Holding an optical module in its cage against a 90 N pull is this piece's job, and it must let go when a wire handle presses its front end down. Sizes are in mm from the module's front face (x), middle (y) and underside (z): it turns about x 6.6, z -0.4 in seats 1.4 wide that reach to y ±3.4, inside a slot 4.6 wide. It carries the standard post, 2.6 wide and long and 0.65 high, with its holding face at x 11.4 and a ramp to the rear; a spring pushes down with 3.3 N at x 14, z 0.9. The handle presses at about x 2.8 from z -0.72 downward, tipping it 9 to 12°. Optical plugs fill the space above z 1.56 except for a gap 1.56 wide in the middle, and below the nose the slot is open from the front to x 7.4; from there to x 8.9 a plate fills it from z -0.8 down. 500,000 a year.

The shape is small, solid and different in every section, so I cast it in zinc, tumble it and plate it. The parting steps through paddle, pins, arm and tail, so there are no undercuts.

The pull acts at the post's mid-height, z -0.325, just above the pivot at -0.4. It therefore turns the post outward and doesn't rely on the spring.

Under the plugs there is room for an arm only 0.3 thick. I add a rib 1.3 wide and 2.3 high in the gap between them. With it, the arm sees about 103 MPa at 90 N in pull and bending. The pins are 1.2 in diameter and stand out 1.1. At 45 N each they see about 160 MPa, the highest stress I find.

At 10° the post's lower corner is 0.19 above the underside. A narrow tail reaches x 14.9 and carries the spring.

CAD program (CadQuery, mm):

```python
"""Latch rocker."""

from math import radians, sin, tan
import cadquery as cq

LENGTH = 56.4
LATCH_X = LENGTH - 45  # holding face of the boss
BOSS_W = 2.6
BOSS_L = 2.6
BOSS_H = 0.65
BOSS_TIP = 0.6
CATCH_X = 4.0
PORT_END = CATCH_X + 8.8
WIRE = 0.8
WIRE_CHAMFER = 0.1
LEVER_Y, LEVER_ANGLE, LEVER_DROOP = (2.1, 0.55), 40, 15  # the wire's bent ends: short beside their journals, so that they yield little
THROW = (LEVER_Y[0] - LEVER_Y[1]) * tan(radians(LEVER_ANGLE))
PIVOT_X, PIVOT_Z, PIN_D, PIN_Y = 6.6, -0.4, 1.2, 3.3
ROCKER_W = 4.4
PADDLE_X, PADDLE_LOW = (0.9, 3.8), -1.4
PADDLE_TOP = -(THROW - WIRE_CHAMFER * sin(radians(LEVER_ANGLE))) * sin(radians(LEVER_DROOP)) - WIRE / 2
HUB_TOP = 0.7
ARM_X = (8.3, 9.6)
ARM_T = 0.3
RIB_W = 1.3
RIB_H = 2.3
TAIL_TOP = 0.9
TAIL_END = 14.9

# Paddle, hub and arm, which ends in the SFP latch post: square holding face, ramp toward the rear
end = LATCH_X + BOSS_L
side = (
    cq.Workplane("XZ")
    .polyline([
        (PADDLE_X[0], PADDLE_LOW), (PIVOT_X - 0.4, PADDLE_LOW), (ARM_X[0], 0), (LATCH_X, 0),
        (LATCH_X, -BOSS_H), (LATCH_X + 0.6, -BOSS_H), (end, 0), (end, ARM_T),
        (ARM_X[1], ARM_T), (PIVOT_X + 0.4, HUB_TOP), (PIVOT_X - 0.7, HUB_TOP),
        (PADDLE_X[1], PADDLE_TOP), (PADDLE_X[0], PADDLE_TOP),
    ])
    .close()
    .extrude(ROCKER_W / 2, both=True)
    .edges("|Y")
    .edges(cq.selectors.BoxSelector((PADDLE_X[1] - 0.1, -1, -2), (ARM_X[1] + 0.1, 1, 2)))
    .fillet(0.8)
)

half = [(end, BOSS_TIP / 2), (LATCH_X, BOSS_W / 2), (ARM_X[1], BOSS_W / 2), (ARM_X[0], ROCKER_W / 2), (PADDLE_X[0], ROCKER_W / 2)]
plan = (
    cq.Workplane("XY")
    .polyline(half + [(x, -y) for x, y in reversed(half)])
    .close()
    .extrude(2, both=True)
    .edges("|Z")
    .edges(cq.selectors.BoxSelector((0, -3, -1), (LATCH_X - 1, 3, 1)))
    .fillet(0.5)
)

# Rib, and the tail on which the spring stands
rib = (
    cq.Workplane("XZ")
    .polyline([
        (PIVOT_X - 0.7, 0), (end, 0), (end, ARM_T), (TAIL_END, ARM_T), (TAIL_END, TAIL_TOP), (PORT_END, TAIL_TOP),
        (LATCH_X + 0.4, RIB_H), (ARM_X[0] + 0.5, RIB_H), (PIVOT_X - 0.3, HUB_TOP),
    ])
    .close()
    .extrude(RIB_W / 2, both=True)
    .edges("|Y")
    .edges(">Z")
    .fillet(0.8)
)

# Pivot pins
pins = cq.Workplane("XZ").center(PIVOT_X, PIVOT_Z).circle(PIN_D / 2).extrude(PIN_Y, both=True)

result = side.intersect(plan).union(rib).union(pins)
```
